Eighty millimetres of these sheets make the core of a six-pole servo motor rotor, in four packs that are each pressed on 5 degrees further round. The shaft seat is knurled, 20.04 mm across. Each pack carries six glued arc magnets, 21.05 mm in inner radius, 2.95 thick and 50 degrees wide, which must be placed evenly and kept from sliding round. Their axial edges are rounded to 0.5 mm. Peak torque is 11.3 Nm, about 21 N on each magnet. The core turns with its magnets, so the flux in it hardly changes. Low inertia helps. The motors use 240,000 sheets a year.

Since the flux is steady, the core needs neither thin sheet nor a low-loss grade. DC01 at 1 mm does the job with half the sheets that 0.5 mm would take. A compound die cuts bore and rim in one stroke, which keeps them concentric.

The rim is 42 mm across, leaving 0.05 mm for glue under each magnet. Between the poles stand six ribs, 3.4 wide and 1 high, 0.18 mm clear of the magnets on each side. They set the spacing and back up the glue, and stay well below the magnets' outer face. Their 0.5 mm root fillets clear the magnets' rounded edges.

Six 5 mm holes at 14.5 mm radius take about 74 g out of the core. They lie on the pole centres, where the least flux runs round the ring. The 20 mm bore is a press fit on the knurl.

CAD program (build123d, mm):

```python
"""Rotor lamination."""

from math import atan2, cos, radians, sin
from build123d import *

CORE_D = 42
CORE_BORE = 20
CORE_SHEET_T = 1
CORE_HOLE_D, CORE_HOLE_R = 5, 14.5
POLES = 6
RIB_W, RIB_H = 3.4, 1  # between the poles, 0.18 clear of each magnet


def polar(radius, angle):
    return radius * cos(radians(angle)), radius * sin(radians(angle))


def rounded_polygon(corners):
    """An outline from (x, y, radius) corners, anticlockwise."""
    with BuildSketch() as outline:
        Polygon(*[corner[:2] for corner in corners], align=None)
        for x, y, radius in corners:
            if radius:
                fillet(outline.vertices().sort_by_distance((x, y))[0], radius)
    return outline.sketch


def turned(corners, angle):
    c, s = polar(1, angle)
    return [(c * x - s * y, s * x + c * y, radius) for x, y, radius in corners]


def rotor_corners():
    """The core's rim: six round seats for the magnets, and the ribs that locate them."""
    rim, half, r, pitch = CORE_D / 2, RIB_W / 2, CORE_SHEET_T / 2, 360 / POLES
    seat = radians(pitch / 2) - 2 * atan2(half, rim)
    pole = [(rim, -half, r), (rim + RIB_H, -half, r), (rim + RIB_H, half, r), (rim, half, r), (*polar(rim / cos(seat), pitch / 2), rim)]
    return [corner for k in range(POLES) for corner in turned(pole, pitch * (k - 0.5))]


with BuildPart() as sheet:
    with BuildSketch():
        add(rounded_polygon(rotor_corners()))
        Circle(CORE_BORE / 2, mode=Mode.SUBTRACT)
        with PolarLocations(CORE_HOLE_R, POLES):
            Circle(CORE_HOLE_D / 2, mode=Mode.SUBTRACT)
    extrude(amount=CORE_SHEET_T)

result = sheet.part
```
